In a small hot-air engine, this link joins a crank pin on a 5 mm radius to a sliding part; each engine has two, so 20,000 a year. Both pins are 2.005 mm thick and their axes are 53 mm apart. At the crank, the link runs in a space 2 mm wide between the wheel's hub and a soft sleeve on the pin. At the other end it enters a slot 1.2 mm wide, whose floor is 3 mm beyond the pin's axis, and swings up to 5.4° each way. It carries 4 N in push and pull at up to 1,500 rpm, dry and indoors.

A flat strip suits the narrow slot, and blanking makes it cheaply in this number. I use hard-rolled 301 stainless steel, 0.8 mm thick, which leaves 0.4 mm of play in the slot and 1.2 mm at the crank. The links are pierced and blanked, then the eyes are reamed to 2.03 mm so that they turn freely on the pins, and tumbling removes the burrs.

Buckling is the risk in a thin link. The shank narrows to 3 mm, which gives a buckling load of about 85 N against 4 N. The eyes bear at 4 N / (2 x 0.8 mm²) = 2.5 MPa.

The small end is 4 mm across and clears the slot's floor by 1 mm. The big end is 7 mm across, and the link tapers from it over 30 mm. Two more holes, 3 and 2.5 mm, lie in the wide part.

The part in FreeCAD (millimetres):

```python
"""Connecting rod."""

import FreeCAD as App
import Part
from FreeCAD import Vector

PIN_D = 2
PIN_FREE = PIN_D + 0.03
LINK_L, LINK_T, BIG_END_D, SMALL_END_D, SHANK_W, TAPER_L = 53, 0.8, 7, 4, 3, 30
SPARE_HOLES = ((6.5, 3), (13, 2.5))  # distance from the big eye, diameter

big_end = Part.makeCylinder(BIG_END_D / 2, LINK_T, Vector(0, 0, -LINK_T / 2))
outline = [
    Vector(x, y, -LINK_T / 2)
    for x, y in (
        (0, -BIG_END_D / 2), (TAPER_L, -SHANK_W / 2), (LINK_L, -SHANK_W / 2),
        (LINK_L, SHANK_W / 2), (TAPER_L, SHANK_W / 2), (0, BIG_END_D / 2),
    )
]
shank = Part.Face(Part.makePolygon(outline + outline[:1])).extrude(Vector(0, 0, LINK_T))
small_end = Part.makeCylinder(SMALL_END_D / 2, LINK_T, Vector(LINK_L, 0, -LINK_T / 2))

link = big_end.fuse(shank).fuse(small_end).removeSplitter()
for x, d in ((0, PIN_FREE), *SPARE_HOLES, (LINK_L, PIN_FREE)):
    link = link.cut(Part.makeCylinder(d / 2, 2 * LINK_T, Vector(x, 0, -LINK_T)))

result = link
Part.show(result)
```
